When a robot's lower arm overruns its travel, a lug on it meets a fixed steel stop plate, and a cushion on each flank of that plate must soften the contact; that makes 3,000 cushions a year. About the shoulder axis, each flank is a radial face from radius 98 to 137 mm, its corners rounded by 1 mm, and 12 mm thick, and at the ends of normal travel the lug still stands about 14° from one flank and 16° from the other. The lug touches at a radius of about 113 mm over 9 mm of the thickness, with up to 13 kN if the drive pushes at its 1,500 Nm peak, among oil traces and paint mist.

The free angle decides the length. A cushion of 12° leaves about 2° at one end of travel and 4° at the other, so the arm never rubs in normal work, and one shape serves both flanks.

The pad is a ring sector from radius 98 to 137 mm, about 25 mm long at its middle. It is cut by water jet from 12 mm NBR sheet, which stands oil; a die would leave the cut ends hollow, and one of them is bonded. Its straight radial end covers the whole 37 × 12 mm flat of the flank, which gives the bond its full area. The corners are rounded by 1 mm.

Even spread over the whole flank, 13 kN would press with 13,000 / 444 ≈ 29 MPa. That squeezes the rubber flat, and the steel behind it becomes the stop. The pad therefore cushions slow run-ins; harder blows have to be tested.

The part in CadQuery (millimetres):

```python
"""Shoulder damper."""

import math
import cadquery as cq


def polar(r, angle):
    return r * math.cos(math.radians(angle)), r * math.sin(math.radians(angle))


SHOULDER_DAMPER = dict(inner=98, outer=137, half=25, plate_half=13)
DAMPER_SHEET = 12


def sector(damper, half):
    inner, outer = damper["inner"], damper["outer"]
    return (
        cq.Workplane("XY")
        .moveTo(*polar(inner, -half))
        .lineTo(*polar(outer, -half))
        .threePointArc((outer, 0), polar(outer, half))
        .lineTo(*polar(inner, half))
        .threePointArc((inner, 0), polar(inner, -half))
        .close()
        .extrude(DAMPER_SHEET)
        .edges("|Z")
        .fillet(1)
    )


damper = SHOULDER_DAMPER

result = sector(damper, (damper["half"] - damper["plate_half"]) / 2)
```
